Design the hub that holds a tower's handle ring on its mast.
- Datum: the mast's axis and the spokes' mid-height, z = 0.
- Mast: 50 mm steel tube with a 2 mm wall, which may be cross-drilled. The finished ring slides on from the top.
- Eight steel spokes are welded on, at 22.5° and every 45° from there. Each is a tube 12 mm wide and 18 high, with a hollow of 9 × 15.
- Through the spoke at 67.5°, and every 90° from there, a sensor cable is pushed in, plug first. The plug is 9.3 mm across corners and slides along the hollow's floor into the mast, whose 12 mm holes lie at z = −2.5.
- Load: 150 N down and 40 N sideways at a spoke's tip, 376 mm from the axis. That makes 56 N m of tilt and 15 N m of twist.
- The ring must not rattle.
- Wet wiping, UV-C; 300 a year.

A hub that slides along a tube needs play, and a handle must have none. The bore is 50.6 mm, and four M4 set screws then press the mast against the opposite side. They sit at z = ±23, so 56 N m becomes 56 / 0.046 = 1.2 kN per pair. A 6 mm spring pin through hub and mast holds height and angle.

The hub is turned from thick-walled 304 pipe to 59 mm outside. The 4.2 mm wall gives the set screws six turns and leaves about 11 mm between spokes for the weld. At 70 mm long, it keeps pin and screws well above and below the spokes, and they also lie between the spokes' angles.

The four cable holes are windows 9 mm wide and 10 high, from z = −7.5 upward, so the hollow's floor and sides run on through the hub. The plug measures 8.3 × 4.2 mm. A round 10 mm hole is level with the floor only at its lowest point, and a plug that lies flat catches its corners on the rim, 2.2 mm above the floor. The windows' corners have a radius of 1 mm, like the hollow's, and a 2 mm cutter finishes them.

The mast's holes must grow too. At 12 mm, their rim stands 0.7 mm above the floor where the plug's corners pass, and the plug catches there. The mast's designer is asked for 14 mm at the same height, which puts the rim 0.6 mm below the floor. The model below doesn't include the mast.

The model, in FreeCAD:

```python
"""Ring hub."""

import FreeCAD as App
import Part
from FreeCAD import Vector

OUTWARD = Vector(1, 0, 0)
SIDES = 8
STEP = 360 / SIDES
MAST_D = 50
HUB_PLAY = 0.6
RING_TUBE = 18
SPOKE_WALL = 1.5
HUB_D, HUB_BORE, HUB_L, HUB_CHAMFER = 59, MAST_D + HUB_PLAY, 70, 0.8
HUB_PIN_Z = 23
HUB_PIN_D = 6
HUB_SCREW_Z = 23
LEAD_W, LEAD_H, LEAD_R = 9, 10, 1  # a window as wide as the spoke's hollow, with the same corners
LEAD_DROP = RING_TUBE / 2 - SPOKE_WALL - LEAD_H / 2  # the window's floor is level with the spoke's, so the plug meets no ledge


def turn(shape, angle):
    return shape.rotated(Vector(0, 0, 0), Vector(0, 0, 1), angle)


SPOKES = [STEP / 2 + STEP * k for k in range(SIDES)]
DETECTOR_SPOKES = SPOKES[1::2]
HUB_SCREWS = [(a, z) for a in (-STEP, STEP) for z in (-HUB_SCREW_Z, HUB_SCREW_Z)]  # they push along the pin

base = Vector(0, 0, -HUB_L / 2)
hub = Part.makeCylinder(HUB_D / 2, HUB_L, base).cut(Part.makeCylinder(HUB_BORE / 2, HUB_L, base))
hub = hub.makeChamfer(HUB_CHAMFER, [e for e in hub.Edges if isinstance(e.Curve, Part.Circle)])

window = Part.makeBox(HUB_D / 2, LEAD_W, LEAD_H, Vector(HUB_D / 4, -LEAD_W / 2, -LEAD_DROP - LEAD_H / 2))
window = window.makeFillet(LEAD_R, [e for e in window.Edges if e.Length > HUB_D / 2 - 0.01])
for angle in DETECTOR_SPOKES:
    hub = hub.cut(turn(window, angle))

hub = hub.cut(Part.makeCylinder(HUB_PIN_D / 2, 2 * HUB_D, Vector(-HUB_D, 0, HUB_PIN_Z), OUTWARD))

for angle, z in HUB_SCREWS:
    screw = Part.makeCylinder(2, 10, Vector(HUB_D / 2 - 8, 0, z), OUTWARD)  # M4 set screws take up the play
    hub = hub.cut(turn(screw, angle))

result = hub
Part.show(result)
```
